The far end of a tipping chute's shaft needs a support on the machine's deck. The shaft's axis is 322 mm above the deck, and its 10 mm pin runs in a flanged plain bush of 12 mm outside diameter, 5 mm long behind a 1 mm flange. Between the shaft's end and the support there are 2 mm. The deck has two M6 threads, 28 mm apart, in a line 26 mm from the support's face, on the side away from the chute. The chute swings by 30 degrees and stops against dampers every cycle, which loads the pin with up to 20 N across its axis. Finished caps pass close by, and the area is wiped daily. Make 36 a year.

A folded strip does this with one bend and no weld. I cut it from 4 mm 304 sheet, which can be wiped without paint. The upright is 50 mm wide, and its width lies across the shaft, where the stops push: 20 N x 322 mm on 4 x 50²/6 mm³ gives about 4 MPa. Along the shaft the thin sheet gives a little, which forgives a small error in the bush's direction.

The foot turns away from the chute and reaches 38 mm from the upright's face, enough for two 6.6 mm holes on the 26 mm line. The inner bend radius equals the 4 mm thickness. At 322 mm a reamed 12 mm hole takes the bush, with a lead-in on the side where it enters; its flange fits in the 2 mm gap. Another 16 mm of sheet stands above the axis. Square top corners and sharp cut edges could cut the hand that wipes here, so the two corners are rounded by 4 mm, like the foot's, and the cut edges are broken by 0.3 mm.

CAD program (CadQuery, mm):

```python
"""Sorter leg. It carries the far end of the chute's shaft.

It is drawn lying down: y is the height above the deck, and z runs away from the chute, from the upright's face at z = 0.
"""

import cadquery as cq


def pm(size):
    return -size, size


CLEAR = {3: 3.4, 4: 4.5, 5: 5.5, 6: 6.6, 8: 9, 10: 11, 12: 13.5}
LEAD_IN = 0.5
DECK_Z = 740
PIVOT = (445, 1062)
SORTER_LEG_BOLTS = pm(14)
SORTER_LEG_FOOT = 26
CHUTE_LEG_T = 4
SHEET_BREAK = 0.3  # off the cut edges that a hand meets

t, axis = CHUTE_LEG_T, PIVOT[1] - DECK_Z
top, foot = axis + 16, 2 * t + 30

# The upright and its foot, bent to an inner radius of t
part = (
    cq.Workplane("YZ")
    .moveTo(top, 0)
    .lineTo(2 * t, 0)
    .tangentArcPoint((0, 2 * t), relative=False)
    .lineTo(0, foot)
    .lineTo(t, foot)
    .lineTo(t, 2 * t)
    .tangentArcPoint((2 * t, t), relative=False)
    .lineTo(top, t)
    .close()
    .extrude(25, both=True)
)
part = part.edges("(|Z and >Y) or (|Y and >Z)").fillet(4)  # the top corners, like the foot's

part = (
    part.edges()
    .filter(lambda edge: round(edge.Length(), 1) not in (t, 50))  # all but the bend's lines and those across the sheet's thickness
    .chamfer(SHEET_BREAK)
)

# The shaft's reamed hole, with a lead-in at z = 0
part = part.cut(cq.Workplane("XY", origin=(0, axis, 0)).circle(12 / 2).extrude(t))
part = part.edges(cq.selectors.NearestToPointSelector((0, axis, 0))).chamfer(LEAD_IN)

# The foot's bolt holes
part = part.cut(
    cq.Workplane("XZ", origin=(0, t, 0))
    .pushPoints([(x, SORTER_LEG_FOOT) for x in SORTER_LEG_BOLTS])
    .circle(CLEAR[6] / 2)
    .extrude(t)
)

result = part
```
